Each half of a drone's tailplane, left and right, needs an end piece where it plugs onto the tail. Datum: the section's nose and its chord plane.

The section is symmetric, 195 mm long and about 23 mm thick. The tailplane's foam ends 9.6 mm outside the joint's face, with a smaller core reaching on to 6.8 mm. An 8 mm carbon spar passes through at 96 mm. The tail's side has a 3.8 mm hole at 21 mm to set the angle.

A latch pin with an M3 stud stands at 63 mm, always 3.5 mm below the chord plane. A servo plug 10 x 4 mm sits at 45 mm.

Air load on each half is 12.5 N, about 45 mm behind the nose. We need 2,000 a year, half for each side.

The spar takes the bending, so this piece mainly stops the tailplane from turning about it. The twist is 12.5 N x 51 mm = 0.64 N m. A peg 75 mm ahead of the spar holds that with 8.5 N. The peg is moulded on, 3.6 mm thick and 5 mm long, and sees less than 10 MPa at its root.

The rib is an injection moulding in PA6: a 2 mm web at the joint's face and a rim about 1.5 mm thick that slips over the foam core for gluing.

Because the section is symmetric, one mould serves both sides. Turned over for the other side, the latch pin's hole would lie above the chord plane, so there are two 3.1 mm holes, 3.5 mm above and below. The spar's hole is 8.1 mm.

The part in CadQuery (millimetres):

```python
"""Tail rib. The section's nose is at y = 1041, its chord plane at z = 0 and the joint's face at x = 46.4; x runs away from the tail."""

import math
import cadquery as cq

TRAILING_EDGE = 3.2  # thickness of every trailing edge: the foam fills no less
TAILPLANE = [(56, 1041, 1236, 22), (150, 1057, 1235, 20), (260, 1073, 1234, 17), (290, 1081, 1234, 15), (308, 1097, 1234, 12),
             (317, 1126, 1233, 8), (321, 1170, 1233, 4)]
WEB = 2
RIM = 1.6
SOCKET = 7.4
TAIL_ROOT_X = 39 + SOCKET
PIN_DEPTH = 8
TAIL_SPAR = (1137, 8, 275)
TAIL_PEG = (1062, 3.6, 5)  # sets the tailplane's angle: y, diameter, length
TAIL_LATCH_Y, TAIL_WIRE_Y = 1104, 1086  # the latch's button is under the tailplane
SERVO_CONNECTOR = (10, 4, 6)  # between tail cone and tailplane


def fullness(s):
    """Thickness along the chord of a NACA four-digit section, 1 at its thickest."""
    return 2.969 * math.sqrt(s) - 1.26 * s - 3.516 * s ** 2 + 2.843 * s ** 3 - 1.036 * s ** 4


def tail_curve(front, back, thickness):
    """The symmetric section of tailplane and fin, about height 0."""
    return lambda s: (front + (back - front) * abs(s), math.copysign(thickness / 2 * fullness(abs(s)) + TRAILING_EDGE / 2 * abs(s), s))


def foil(curve, x, inset=0.0, end=1.0):
    """A section as a wire in the plane at x; inset shrinks it all round, end cuts it short."""
    points = []
    for k in range(-16, 17):
        t = k / 16
        s, before, after = (math.copysign(end * (1 - math.cos(min(abs(v), 1) * math.pi / 2)), v) for v in (t, t - 0.01, t + 0.01))
        (y, z), (y0, z0), (y1, z1) = curve(s), curve(before), curve(after)
        length = math.hypot(y1 - y0, z1 - z0)
        points.append((y + inset * (z1 - z0) / length, z - inset * (y1 - y0) / length))
    return cq.Workplane("YZ", origin=(x, 0, 0)).spline(points, parameters=list(range(33))).close().val()


def band(curve, x0, x1, inset0, inset1, end=1.0):
    """A slice of constant section, drafted by the difference of its two insets."""
    return cq.Solid.makeLoft([foil(curve, x0, inset0, end), foil(curve, x1, inset1, end)], True)


TAIL_CURVE = tail_curve(*TAILPLANE[0][1:])
TAIL_PIN_Z = PIN_DEPTH - TAIL_CURVE((TAIL_LATCH_Y - TAILPLANE[0][1]) / (TAILPLANE[0][2] - TAILPLANE[0][1]))[1]


def make_tail_rib():
    """It serves both sides, so it has a hole for the latch pin either way up."""
    y, d, _ = TAIL_SPAR
    back = TAILPLANE[0][0]
    depth = back - TAIL_ROOT_X
    wide, high, _ = SERVO_CONNECTOR
    peg_y, peg_d, peg_length = TAIL_PEG

    peg = cq.Solid.makeCone(peg_d / 2, (peg_d - 0.15) / 2, peg_length, cq.Vector(TAIL_ROOT_X, peg_y, 0), cq.Vector(-1, 0, 0))
    root = cq.Workplane("YZ", origin=(TAIL_ROOT_X, 0, 0))
    latch_holes = root.pushPoints([(TAIL_LATCH_Y, TAIL_PIN_Z), (TAIL_LATCH_Y, -TAIL_PIN_Z)]).circle(3.1 / 2).extrude(depth)
    spar_hole = root.pushPoints([(y, 0)]).circle((d + 0.1) / 2).extrude(depth)
    servo_connector_seat = root.pushPoints([(TAIL_WIRE_Y, 0)]).rect(wide + 0.2, high + 0.2).extrude(WEB + 1)

    return (
        cq.Workplane(obj=band(TAIL_CURVE, TAIL_ROOT_X, back, 0.12, 0))
        .cut(cq.Workplane(obj=band(TAIL_CURVE, TAIL_ROOT_X + WEB, back + 0.1, RIM + 0.05, RIM - 0.1, 0.955)))
        .union(cq.Workplane(obj=peg))
        .cut(latch_holes)
        .cut(spar_hole)
        .cut(servo_connector_seat)
    )


result = make_tail_rib()
```
